Under a microscope's stage, this body holds two lenses and an iris in line. Heights are from the top of the base's flange.

- Base: male thread 52 x 0.75 from 1.3 to 5 mm; its spigot ends at 11 mm and must clamp the iris.
- Iris: 50 mm across, from 11 to 16 mm. Its lever swings 30 degrees each way, moved by two prongs 6.4 mm wide overall, at radius 30 to 34, up to 14.8 mm. The body stops them.
- Grip ring with the prongs: bore 66.9 mm, up to 9.8 mm.
- Contrast slider, 24 x 5 mm: passes straight across above the iris.
- Lower lens: 30 mm, flat top at 35 mm, 11 mm high.
- Top lens: 22 mm, shoulder at 50 mm, neck 14 mm up to 55 mm. The beam narrows between the lenses.
- Scale: 13 mm band of 34 mm inside radius.
- Stage: 42 mm hole from 39 mm up, 30 mm slot from 45 mm up. The body shifts 0.85 mm for centring.

2,000 a year.

Both lenses and the iris must share one axis, so the body is turned from 6061 bar and anodised black against stray light.

Inside, the bore steps down from below: 52 mm thread, 50.1 mm for the iris, 30.1 mm for the lower lens, then 28 and 25 mm along the narrowing beam, and 22.1 mm for the top lens. Each lens is cemented against a shoulder. The rim ends 0.2 mm above the flange, so tightening the thread clamps the iris and not the rim.

Outside, a 66.6 mm skirt runs in the grip ring, and a step to 68 mm keeps the ring down and carries the scale. The top narrows to 36 mm and then 28 mm. In the 30 mm slot that leaves 1 mm a side, just over the 0.85 mm of centring.

A milled wedge lets the prongs swing and stops them at 30 degrees. A slot of 28 x 7 mm, with round corners, runs right across for the slider.

The model, in FreeCAD:

```python
"""Condenser body, upright; z = 0 lies 10 mm above the top of the base's flange."""

import math
import FreeCAD as App
import Part
from FreeCAD import Vector

IRIS_SWING = 30


def steps(start, *lengths):
    """One side of a turned profile: from z = start, each (diameter, z where it ends)."""
    ends = [start] + [z for d, z in lengths]
    return [(d / 2, z) for (d, z1), z0 in zip(lengths, ends) for z in (z0, z1)]


IRIS_D = 50
IRIS_T = 5
CUP_D = 66.6
CONDENSER_H = 12
FLANGE_T = 2
APERTURE_IRIS_Z = 1
RIM_GAP = 0.2
SKIRT_Z = FLANGE_T + RIM_GAP - CONDENSER_H
CONDENSER_SEATS, TOP_NECK = (25, 40), (14, 5)  # the lenses' shoulders, and the top lens's ground neck
LIGHT_CONE = [(28, 31), (25, 36)]  # the bore between the lenses steps down outside the marginal rays
outer = [*steps(SKIRT_Z, (CUP_D, 0), (68, 18)), (33, 19), (18, 19), (18, 32), (14, 34.5), (14, 38.6), (8, 44.6)]
inner = steps(SKIRT_Z, (52, -3), (IRIS_D + 0.1, APERTURE_IRIS_Z + IRIS_T), (30.1, CONDENSER_SEATS[0]), *LIGHT_CONE,
              (22.1, CONDENSER_SEATS[1]), (TOP_NECK[0] + 0.1, 44.6))
CONDENSER_BODY = [Vector(r, 0, z) for r, z in outer + inner[::-1]]
PRONG_HALF = 3.2
APERTURE_NOTCH_Z = APERTURE_IRIS_Z + IRIS_T - 1

profile = Part.Face(Part.makePolygon(CONDENSER_BODY + CONDENSER_BODY[:1]))
body = profile.revolve(Vector(0, 0, 0), Vector(0, 0, 1), 360)

# V-shaped notch for the aperture iris
swing = math.radians(IRIS_SWING)
tip = Vector(-PRONG_HALF / math.sin(swing), 0, SKIRT_Z)
half_width = 40 * math.tan(swing) + PRONG_HALF / math.cos(swing)
notch = Part.Face(Part.makePolygon([tip, Vector(40, -half_width, SKIRT_Z), Vector(40, half_width, SKIRT_Z), tip]))
body = body.cut(notch.extrude(Vector(0, 0, APERTURE_NOTCH_Z - SKIRT_Z)))

# slider slot, right through along y
slot = Part.makeBox(28, 80, 7, Vector(-14, -40, 7))
slot = slot.makeFillet(3.1, [e for e in slot.Edges if e.BoundBox.YLength > 79])  # round corners
body = body.cut(slot)

result = body.removeSplitter()
Part.show(result)
```
